This shaft carries a gauge's pointer and is driven by a toothed sector. Heights are in mm along the shaft.

- Bearings: 2.5 mm holes in two brass plates, at heights 10 to 11.21 and 22.21 to 23.42. The shaft must turn freely, with some end play.
- Sector: module 0.3, 154 teeth to the full wheel, 20 degrees, profile shift -0.3. It is 25.5 mm away, at heights 15.85 to 17.37, and moves 0.2 mm up or down. Ratio near 9.6.
- Hairspring collet: 3.5 mm bore, 2.5 mm long, at heights 12.5 to 15; it must not slip.
- Pointer hub: bore tapered 1:30, 2.15 mm at height 28.5, narrowing forwards, from 26.5 to 29.36. It is pushed on with 60 N and held by friction.
- Torque: under 0.2 N mm. Silicone oil all round.
- 20,000 a year.

Every feature is round about one axis, so the shaft is turned from bar in free-cutting brass C360 and the teeth are hobbed in it. Pinion and pivots then share one piece, with no joint to run out.

154 / 9.6 gives 16 teeth. A standard 16-tooth pinion would be slightly undercut at 20 degrees. A shift of +0.3 avoids that and matches the sector. The root is 4.23 mm across and the shaft beside it at most 3.56 mm, so the hob runs out freely. The teeth are 3.5 mm long and cover the sector's 1.52 mm through all end play.

The pivots are 2.45 mm, for 0.05 mm of play. Their shoulders stand 10.6 mm apart in an 11 mm space, which gives 0.4 mm of end play.

Below the teeth, a 3.56 mm knurl with a tapered lead-in grips the collet, and the pinion's face stops it. The model still has a plain cylinder in place of the knurl. The tip follows the hub's 1:30 taper with 0.001 mm of grip: its cone runs from 2.251 mm at height 25.5 to 2.114 mm at 29.6, where the end chamfer starts. The end diameter is worked out for that height. The one for the very tip, 0.3 mm further on, would make the taper 1:28 and leave it 0.001 to 0.008 mm under the hub's bore, so that the hub would bear only at its back edge. The push of 60 N puts only about 22 MPa on the shaft's chamfered foot, its smallest section below the hub.

CAD program (build123d, mm):

```python
"""Pinion shaft."""

from math import acos, cos, degrees, radians, tan
from build123d import *

def polar(radius, angle):
    return Vector(radius, 0).rotate(Axis.Z, angle)


LEDGE_Z = 10
POINTER_Z = 28.5
HUB_L = 2
HUB_BORE = 2.15
TAPER, TAPER_GRIP = 1 / 30, 0.001  # pushed on with 60 N, 0.03 past first touch, over an anvil under the shaft
MODULE = 0.3
PINION_TEETH = 16
SHIFT, BACKLASH, PRESSURE_ANGLE = 0.3, 0.03, 20
PLATE_T = 1.21
PLATE_GAP = 11
END_PLAY, RUNNING_PLAY, PRESS = 0.4, 0.05, 0.06  # the collet is pressed on a knurl
FLOOR_Z = LEDGE_Z + PLATE_T
PIVOT_HOLE, SHAFT_D, PINION_Z, PINION_W, SHAFT_TIP_Z = 2.5, 3.5, 15, 3.5, 29.9
COLLET_L = 2.5
COLLET_Z = PINION_Z - COLLET_L
CHAMFER = 0.3  # at both ends of the shaft


def rounded(*corners):
    """Adds a polygon of corners (x, y) or (x, y, radius) to the sketch."""
    Polygon(*[c[:2] for c in corners], align=None)
    for x, y, radius in (c for c in corners if len(c) == 3):
        fillet(vertices().sort_by_distance((x, y, 0))[0], radius)


def turned(*corners):
    """A solid of revolution from its half section (radius, z)."""
    with BuildPart() as body:
        with BuildSketch(Plane.XZ):
            rounded(*corners)
        revolve(axis=Axis.Z)
    return body.part


def tooth_gap(teeth, shift):
    """The gap between two involute teeth, centred on +x."""
    pitch_r = MODULE * teeth / 2
    base_r, root_r = pitch_r * cos(radians(PRESSURE_ANGLE)), pitch_r + (shift - 1.25) * MODULE

    def involute(r):
        pressure = acos(base_r / r)
        return degrees(tan(pressure) - pressure)

    half_gap = 90 / teeth + degrees((BACKLASH / 2 - shift * MODULE * tan(radians(PRESSURE_ANGLE))) / pitch_r)
    radii = max(base_r, root_r), pitch_r + shift * MODULE, pitch_r + (shift + 1.1) * MODULE
    angles = [half_gap + involute(r) - involute(pitch_r) for r in radii]
    with BuildSketch() as gap:
        with BuildLine():
            flank = ThreePointArc(*map(polar, radii, angles))
            if root_r < base_r:
                Line(polar(root_r, angles[0]), flank @ 0)
            Polyline(flank @ 1, (radii[-1] + MODULE, 0), (root_r, 0), polar(root_r, angles[0]))
        make_face()
        mirror(about=Plane.XZ)
    return gap.sketch


def stepped(start, *steps):
    """The outline (radius, z) of a shaft from z = start: each step is a diameter (two for a lead-in) and the height at which it ends."""
    starts = [start] + [step[-1] for step in steps]
    return list(dict.fromkeys(p for (*d, z), z0 in zip(steps, starts) for p in ((d[0] / 2, z0), (d[-1] / 2, z))))


def pointed(profile, c=CHAMFER):
    """The outline with both ends chamfered. Each end's radius moves c inward along the axis, so a tapered end is given its diameter there."""
    (r0, z0), *middle, (r1, z1) = profile
    return [(r0 - c, z0), (r0, z0 + c), *middle, (r1, z1 - c), (r1 - c, z1)]


def taper(z):
    """The diameter of the hub's bore, z above the pointer's seat."""
    return HUB_BORE - z * TAPER


LOW_SHOULDER, HIGH_SHOULDER, PIVOT_END = FLOOR_Z + END_PLAY / 2, FLOOR_Z + PLATE_GAP - END_PLAY / 2, LEDGE_Z - 0.5
PIVOT_D, PIVOT_TOP, TAPER_Z = PIVOT_HOLE - RUNNING_PLAY, FLOOR_Z + PLATE_GAP + PLATE_T + 0.5, POINTER_Z - HUB_L - 1
SHAFT = pointed(stepped(PIVOT_END, (PIVOT_D, LOW_SHOULDER), (SHAFT_D - 0.3, SHAFT_D + PRESS, COLLET_Z), (SHAFT_D + PRESS, PINION_Z),
                        (MODULE * (PINION_TEETH + 2 + 2 * SHIFT), PINION_Z + PINION_W), (SHAFT_D, HIGH_SHOULDER), (PIVOT_D, PIVOT_TOP),
                        (PIVOT_D, taper(TAPER_Z - POINTER_Z) + TAPER_GRIP, TAPER_Z),
                        (*[taper(z - POINTER_Z) + TAPER_GRIP for z in (TAPER_Z, SHAFT_TIP_Z - CHAMFER)], SHAFT_TIP_Z)))

with BuildPart() as shaft:
    add(turned((0, PIVOT_END), *SHAFT, (0, SHAFT_TIP_Z)))
    with BuildSketch(Plane.XY.offset(PINION_Z)):
        with PolarLocations(0, PINION_TEETH, 180 / PINION_TEETH):
            add(tooth_gap(PINION_TEETH, SHIFT))
    extrude(amount=PINION_W, mode=Mode.SUBTRACT)

result = shaft.part
```
